The mowing deck hangs from four links. At each link's lower end I need an eye on the deck.

Heights are from the deck's top face, which is 3 mm steel sheet. Sideways positions are from the machine's middle plane. The pivot lies 16 mm up. The link's middle is at 320.4 mm and its outer face at 324.4 mm. Outside it, leave 1.6 mm for a bush flange and play. The deck's flat top ends at 338 mm. The pivot is a 10 mm pin in a flanged plastic bush, 12 mm outside and 10 mm long with its 1 mm flange.

If the deck jams while being lifted, one link can pull with 2.8 kN, forward and up at 55°. Grass juice and washing water get everywhere. That makes 600 pieces a year.

A 2.8 kN pull on a thin deck calls for a short upright plate with a good foot. I laser-cut it from 8 mm S235 and weld it on, with its inner face at 326 mm.

The top is a 12 mm radius round the pivot, which leaves 6 mm of steel round the 12 mm bush seat. Tangent sides run down to a foot 32 mm long.

The governing load is sideways bending, because the link pulls 9.6 mm from the plate's middle. That gives at most 2,800 × 9.6 = 27 N m. On the foot's 32 × 8² / 6 = 341 mm³ it makes 79 MPa. The weakest section is level with the pivot, where the bush seat leaves only 2 × 6 mm of steel. There the upward part of the pull, 2,800 × sin 55° = 2,290 N, bends with 2,290 × 9.6 = 22 N m. On 12 × 8² / 6 = 128 mm³ that makes 172 MPa, and the pull itself adds 2,290 / (12 × 8) = 24 MPa. The sum of 196 MPa stays below the 235 MPa at which S235 yields, but only by a factor of 1.2.

The seat is drilled and reamed after welding, in line with the lug opposite, since weld distortion would otherwise tilt the bushes. The 8 mm thickness supports nearly all of the bush's 9 mm barrel.

The part in CadQuery (millimetres):

```python
"""Deck lug, lying flat. The origin is the pivot: x runs along the foot, y up from the deck and z through the thickness.
DECK_TOP and LUG_Z are heights above the ground with the deck raised."""

import math
import cadquery as cq

PLATE = 8  # thickness
DECK_TOP = 158
LUG_Z = 174
LUG_FOOT = 32
EYE_R = 12
BUSH = (10, 12, 10)


def polar(r, angle, centre=(0, 0)):
    return (centre[0] + r * math.cos(math.radians(angle)), centre[1] + r * math.sin(math.radians(angle)))


def bearing_to(a, b):
    return math.degrees(math.atan2(b[1] - a[1], b[0] - a[0]))


foot = (-LUG_FOOT / 2, LUG_FOOT / 2)
drop = LUG_Z - DECK_TOP
hole = BUSH[1]
r = EYE_R

tangent = lambda x, way: polar(r, bearing_to((0, 0), (x, -drop)) + way * math.degrees(math.acos(r / math.hypot(x, drop))))
plate = (
    cq.Workplane("XY")
    .moveTo(*tangent(foot[0], -1))
    .lineTo(foot[0], -drop)
    .lineTo(foot[1], -drop)
    .lineTo(*tangent(foot[1], 1))
    .threePointArc((0, r), tangent(foot[0], -1))
    .close()
    .extrude(PLATE)
    .cut(cq.Workplane("XY").circle(hole / 2).extrude(PLATE))
)

result = plate
```
